This bracket holds a drone's forward camera and lifts its satellite receiver at least 80 mm above the hub, away from the power wiring. It stands on the hub's flat top over four M3 threads, 18 mm apart fore and aft and 14 mm across; their centre is the datum. The hub's front edge lies 21.5 mm ahead, and the hub's cover begins 22 mm behind. The camera, 28 long, 56 wide and 40 mm high, weighs 70 g, has two M3 threads 30 mm apart across its base, and must stand wholly ahead of the hub's edge. The receiver sits on a 2 mm roof plate with four screws at 32 x 56 mm. M3 clamp bolts 12.6 mm ahead and 28.1 mm to each side must stay reachable from above; two more stand 9.6 mm behind and 18.9 mm to each side. Twenty a year, outdoors.

An open frame with this many ledges and holes is one print in nylon powder; in sheet it would be several pieces and their screws. A foot 26 mm wide takes the four screws and passes between the rear pair of bolt heads. From it a 4.5 mm floor reaches forward, 7.5 mm over the hub, so it clears the front bolt heads. Two 9 mm holes, open at the floor's sides, let a key down to them. A strut and a rail run straight above each hole, so a straight key is blocked; it takes a ball-ended 2.5 mm key that leans outward by 12°. At the strut's underside, 24 mm above the bolt's socket, such a key stands 24 x tan 12° = 5 mm further out, and clears the strut by more than 1 mm.

The camera stands on a hollow box with 2 mm walls and a 3 mm top, open below so that its screws go in from underneath. The camera's rear face is 43 mm ahead of the datum, well clear of the hub's edge. Four 8 mm posts carry the roof at 90 mm. Slanting struts on both sides stop the posts from leaning fore and aft, and rails join their tops. The roof's screws cut their own threads in 2.3 mm holes.

The part in CadQuery (millimetres):

```python
"""Tower. Forward is -x and up is +z; the datum, the centre of the foot's four screws on the hub's top, lies at x = 35, y = 0, z = 0."""

from math import atan2, cos, degrees, hypot, radians, sin
import cadquery as cq

M3_CLEAR = 3.4
PILOT = 2.3
ARMS = 8
ARM_ANGLES = [180 - 180 / ARMS + 360 / ARMS * k for k in range(ARMS)]  # the two front arms come first
ROOT_R = 100
CLAMP_BOLTS = (24, 32)
TOWER_X, TOWER_W, TOWER_H, TOWER_DECK, TOWER_DECK_T, TOWER_POST = -132, 64, 90, 12, 4.5, 8
TOWER_POSTS_X, TOWER_FOOT_X, TOWER_FOOT = (0, 32), 35, (18, 14)
CAMERA, CAMERA_X, CAMERA_Z, CAMERA_SCREWS = (28, 56, 40), -22, 36, 30


def corners(width, depth, x=0, y=0):
    return [(x + i * width / 2, y + k * depth / 2) for i in (-1, 1) for k in (-1, 1)]


def turned(x, y, angle):
    c, s = cos(radians(angle)), sin(radians(angle))
    return x * c - y * s, x * s + y * c


def drill(d, depth, points, z):
    """Cylinders that run down from z, to be cut away."""
    return cq.Workplane("XY", origin=(0, 0, z)).pushPoints(points).circle(d / 2).extrude(-depth)


def block(x, y, z):
    return cq.Workplane("XY", origin=(x[0], y[0], z[0])).box(
        x[1] - x[0], y[1] - y[0], z[1] - z[0], centered=False
    )


def link(a, b, radius, y):
    """A brace with round ends at a and b, 4 mm thick, in the upright plane at y."""
    dx, dz = b[0] - a[0], b[1] - a[1]
    return (
        cq.Workplane("XZ", origin=(0, y, 0))
        .pushPoints([((a[0] + b[0]) / 2, (a[1] + b[1]) / 2)])
        .slot2D(hypot(dx, dz) + 2 * radius, 2 * radius, degrees(atan2(dz, dx)))
        .extrude(2, both=True)
    )


CLAMP_HOLES = corners(*CLAMP_BOLTS)
TOWER_HOLES = corners(*TOWER_FOOT, x=TOWER_FOOT_X)
LOWER_NUT_HOLES = [turned(ROOT_R + x, y, a) for a in ARM_ANGLES for x, y in CLAMP_HOLES]
ROOF_HOLES = [(x, side * (TOWER_W - TOWER_POST) / 2) for x in TOWER_POSTS_X for side in (-1, 1)]
CAMERA_HOLES = [(CAMERA_X, side * CAMERA_SCREWS / 2) for side in (-1, 1)]

(front, rear), half, post = TOWER_POSTS_X, TOWER_W / 2, TOWER_POST / 2
nose = CAMERA_X - CAMERA[0] / 2

tower = (
    block((nose, rear + post), (-half, half), (TOWER_DECK - TOWER_DECK_T, TOWER_DECK))
    .union(block((TOWER_FOOT_X - 16, TOWER_FOOT_X + 14), (-13, 13), (0, TOWER_DECK)))
    .union(block((nose, -nose + 2 * CAMERA_X - 4), (-24, 24), (TOWER_DECK, CAMERA_Z)))
    .cut(block((nose + 2, -nose + 2 * CAMERA_X - 6), (-22, 22), (0, CAMERA_Z - 3)))
)

posts = (
    cq.Workplane("XY", origin=(0, 0, TOWER_DECK))
    .pushPoints(ROOF_HOLES)
    .rect(TOWER_POST, TOWER_POST)
    .extrude(TOWER_H - TOWER_DECK)
)
tower = tower.union(posts)

for side in (-1, 1):
    y = side * (half - post)
    tower = (
        tower.union(link((front, TOWER_H - 8), (rear, 42), 3, y))
        .union(link((rear, 38), (front, TOWER_DECK + 3), 3, y))
        .union(block((nose, rear), (y - 2, y + 2), (TOWER_H - 8, TOWER_H)))
    )

for x in (rear, front):
    tower = tower.union(block((x - 2, x + 2), (-half + post, half - post), (TOWER_H - 8, TOWER_H)))

covered = [(x - TOWER_X, y) for x, y in LOWER_NUT_HOLES if abs(y) < half and x < TOWER_X + rear]
tower = (
    tower.cut(drill(PILOT, 11, ROOF_HOLES, TOWER_H))
    .cut(drill(M3_CLEAR, TOWER_DECK, TOWER_HOLES, TOWER_DECK))
    .cut(drill(9, TOWER_DECK, covered, TOWER_DECK))  # lets a key reach the front arms' clamp bolts
    .cut(drill(M3_CLEAR, 3, CAMERA_HOLES, CAMERA_Z))
)

result = tower
```
